Aramid yarn and the 3 mm jacket of a fibre cable have to be clamped on a brass anchor so that the joint bears a 90 N pull. Measured from the anchor's 3.8 mm collar, a 3 mm barrel runs for 4.3 mm, with grooves 0.7 wide and 0.15 deep starting at 0.9 and 2.5, and a 2.3 mm tail inside the jacket follows to 8.5. The clamping part is threaded over the jacket first and must afterwards fit inside a sleeve of 4.4 mm bore; production is 100,000 a year, for dry indoor use.

The clamp must slide on loosely and then stay closed, so it is a ductile copper tube, sawn to length and crimped in a hexagon die. Tube of 4.3 mm with a 0.4 wall has a 3.5 mm bore: it passes the jacket with 0.25 a side, yet stops at the 3.8 mm collar.

It is 8.5 mm long, to hold yarn on the barrel and jacket on the tail in one stroke. Drawn as crimped, it is 3.76 mm across flats, or 4.34 across corners, which just enters the 4.4 mm sleeve.

The closed bore is 3.1 mm and leaves 0.05 a side for the flattened yarn. Two inner ridges show the copper pressed into the barrel's grooves, so the yarn is bent over edges as well as squeezed. Over the tail, 0.4 mm a side remains for the jacket. The joint's holding force has to be proved by pull tests.

The model, in FreeCAD:

```python
"""Crimp ring. A tube as crimped to a hexagon: it presses the yarn into the anchor's grooves, and the jacket on to its tail."""

import math

import FreeCAD as App
import Part
from FreeCAD import Vector

BARREL_D = 3
BARREL_L = 4.3
TAIL_L = 4.2
GROOVES, GROOVE_W, GROOVE_D = (0.9, 2.5), 0.7, 2.7  # measured from the collar
RING_FLATS = 3.76
YARN = 0.05
RING_L = BARREL_L + TAIL_L

corner_r = RING_FLATS / 2 / math.cos(math.pi / 6)
corners = [
    Vector(corner_r * math.cos(i * math.pi / 3), corner_r * math.sin(i * math.pi / 3), 0)
    for i in range(6)
]
hexagon = Part.Face(Part.makePolygon(corners + [corners[0]]))
ring = hexagon.extrude(Vector(0, 0, RING_L))
ring = ring.cut(Part.makeCylinder(BARREL_D / 2 + YARN, RING_L))

ribs = []
for z in GROOVES:
    base = Vector(0, 0, z + YARN)
    width = GROOVE_W - 2 * YARN
    rib = Part.makeCylinder(BARREL_D / 2 + 2 * YARN, width, base)
    ribs.append(rib.cut(Part.makeCylinder(GROOVE_D / 2 + YARN, width, base)))

result = ring.multiFuse(ribs).removeSplitter()
Part.show(result)
```
